A drone's wing is cut away for the aileron, which leaves the edges of two thin skins open. One part per wing has to close that edge and support the aileron's hinges.

All positions are from the hinge axis, with u running outboard from its inner end to 644 mm.

- The skins end 2.3 mm ahead of the axis. A servo housing begins 11 mm ahead of it, from u = 61 to 117 mm only.
- Their lined inner faces lie 1.0 mm above the axis all along, and below it by 11.9 mm at u = 0 and 6.9 mm at u = 644.
- Five bought flat hinges sit at u = 15, 126, 300, 470 and 630. Each fixed leaf is 12 mm wide, 12 mm long and 1.3 mm thick, and runs forward just under the upper skin, sloping with it by 8°.
- Together the hinges bring about 20 N.
- Two ribs will be cut to meet the front face.
- 200 a year, left and right. Laser-cut sheet is available.

Twenty newtons over five hinges is little, so the task is mainly to keep two skin edges apart and straight. A strip of 3 mm birch plywood, cut by laser, does it.

The strip is 644 mm long and tapers from 12.7 mm to 7.9 mm in height, following both skins with 0.08 mm left for glue at its aft edges. The laser cuts square and the skins spread forward, so at the front face the gap is 0.5 mm on top and 0.3 mm below; thickened epoxy fills it. Its aft face stands 0.15 mm ahead of the skins' cut edges, so it can't touch the aileron.

Each hinge gets a notch in the top edge, 12.3 mm wide and about 1.4 mm deep. The leaf slides in from behind and is glued between wood and skin. The notches set all five hinges along the span from one laser cut, which keeps them where the aileron's slots expect them.

Because the part is flat and its notches go straight through, the same piece turned round fits the other wing.

The part in FreeCAD (millimetres):

```python
"""Hinge spar, lying flat. As it sits in the left wing, X is u, Y is the height over the wing's chord plane, and Z runs forward from the aft face.
The hinge axis lies at Y = 8.4 at u = 0 and at Y = 4.9 at u = 644."""

import math
import FreeCAD as App
import Part
from FreeCAD import Vector

BOND, THIN_BOND = 0.15, 0.08  # glue lines
RIM = 0.09  # glue under a hinge leaf
Z = Vector(0, 0, 1)
JOINT_X, TIP_X = 447, 1290
OUTER_ROWS = [(JOINT_X, -107, 100, 26), (TIP_X, -114, 20, 17)]  # x, leading edge, trailing edge, thickness
CAMBER = 0.16  # of the thickness
TRAILING = 1.0  # thickness of the trailing edges
SKIN, LINER_T = 0.95, 0.2
SHELL = SKIN + BOND + LINER_T
UNDER_SKIN = SHELL + THIN_BOND  # how far ribs and webs stay under the surface
PLY = 3
AILERON_HINGE = ((457, 44), (1100, 3))
KNUCKLE_R = 2
HINGE_GAP = 2.3
HINGE_W = 12
LEAF_T = 1.3
AILERON_LEAVES = ((15, 126, 300, 470, 630), 8)


def between(rows, at):
    """The sizes at a station on the straight line through two rows."""
    a, b = rows
    return [p + (q - p) * (at - a[0]) / (b[0] - a[0]) for p, q in zip(a[1:], b[1:])]


def foil_z(s, side, thick, camber=CAMBER):
    """Height of the upper (1) or lower (-1) surface of a NACA four-digit section at the share s of its chord."""
    half = 5 * thick * (0.2969 * math.sqrt(s) - 0.126 * s - 0.3516 * s ** 2 + 0.2843 * s ** 3 - 0.1036 * s ** 4) + s * TRAILING / 2
    return camber * thick * (1 - ((s - 0.4) / (0.4 if s < 0.4 else 0.6)) ** 2) + side * half


def wing_z(x, y, side):
    lead, trail, thick = between(OUTER_ROWS, x)
    return foil_z((y - lead) / (trail - lead), side, thick)


def hinge_frames(ends, height):
    """A hinge line close under the upper surface: its frame, the same frame laid flat on the chord plane, and its length."""
    a, b = (Vector(x, y, height(x, y) - KNUCKLE_R) for x, y in ends)
    length = (b - a).Length
    along = (b - a) * (1 / length)
    across = Z.cross(along)
    frame = App.Placement(a, App.Rotation(along, across, Z - along * along.z, "XZY"))
    plan = App.Placement(Vector(a.x, a.y, 0), App.Rotation(Vector(along.x, along.y, 0), across, Z, "XZY"))
    return frame, plan, length


AILERON, AILERON_PLAN, AILERON_L = hinge_frames(AILERON_HINGE, lambda x, y: wing_z(x, y, 1))


def inside_z(x, ys, side):
    """How far a flat edge that spans the given y's can reach toward a skin."""
    return side * (min(side * wing_z(x, y, side) for y in ys) - UNDER_SKIN)


def spline(points):
    curve = Part.BSplineCurve()
    curve.interpolate(points)
    return curve.toShape()


def web(stations, thickness):
    upper, lower = ([Vector(u, inside_z(x, (y - thickness, y), side), 0) for u, x, y in stations] for side in (1, -1))
    outline = Part.Wire([
        spline(lower),
        Part.LineSegment(lower[-1], upper[-1]).toShape(),
        spline(upper),
        Part.LineSegment(upper[0], lower[0]).toShape(),
    ])
    return Part.Face(outline).extrude(Vector(0, 0, thickness))


HINGE_SPAR = AILERON_PLAN * App.Placement(Vector(0, -HINGE_GAP - BOND, 0), App.Rotation())


def leaf_frames(leaves):
    """Each flat hinge of a surface, in the hinge's frame; its leaves lie along the skin."""
    places, slope = leaves
    return [App.Placement(Vector(x, 0, 0), App.Rotation(Vector(1, 0, 0), -slope)) for x in places]


spots = [(u, HINGE_SPAR.multVec(Vector(u, 0, 0))) for u in (AILERON_L * k / 8 for k in range(9))]
spar = web([(u, p.x, p.y) for u, p in spots], PLY)
half = HINGE_W / 2 + BOND
for leaf in leaf_frames(AILERON_LEAVES):
    floor = (AILERON * leaf).multVec(Vector(0, -HINGE_GAP, -LEAF_T / 2 - RIM)).z
    spar = spar.cut(Part.makeBox(2 * half, 10, 20, Vector(leaf.Base.x - half, floor, -10)))

result = spar
Part.show(result)
```
